Altitude hold in a small toy quadcopter relies on an air pressure sensor, and gusts from the propellers upset it. This piece shields the sensor but lets slow pressure changes through.

- The sensor stands about 1 mm high on a level circuit board.
- A flat plastic deck lies 4.35 mm above the board.
- The piece is fixed to the deck first; the board is then pressed up against it.
- Nothing sticky may reach the sensor's port.
- Keep within 8 x 8 mm.

Open-cell foam passes slow changes of pressure and damps quick ones. The gap over the sensor is 4.35 - 1 = 3.35 mm. A block 5 mm thick is therefore squeezed by a third, which keeps it on the sensor through the tolerances of board and deck. It measures 6 x 6 mm, so it also closes round the sensor's sides. The glue goes on the deck side only, away from the port. Such a block needs no mould: it is die cut from sheet, with corners rounded at 1 mm.

CAD program (CadQuery, mm):

```python
"""Barometer foam."""

import cadquery as cq

FOAM = (6, 6, 5)  # open-cell, squeezed by a third over the sensor
size = FOAM

result = cq.Workplane("XY").box(*size, centered=(True, True, False)).edges("|Z").fillet(1)
```
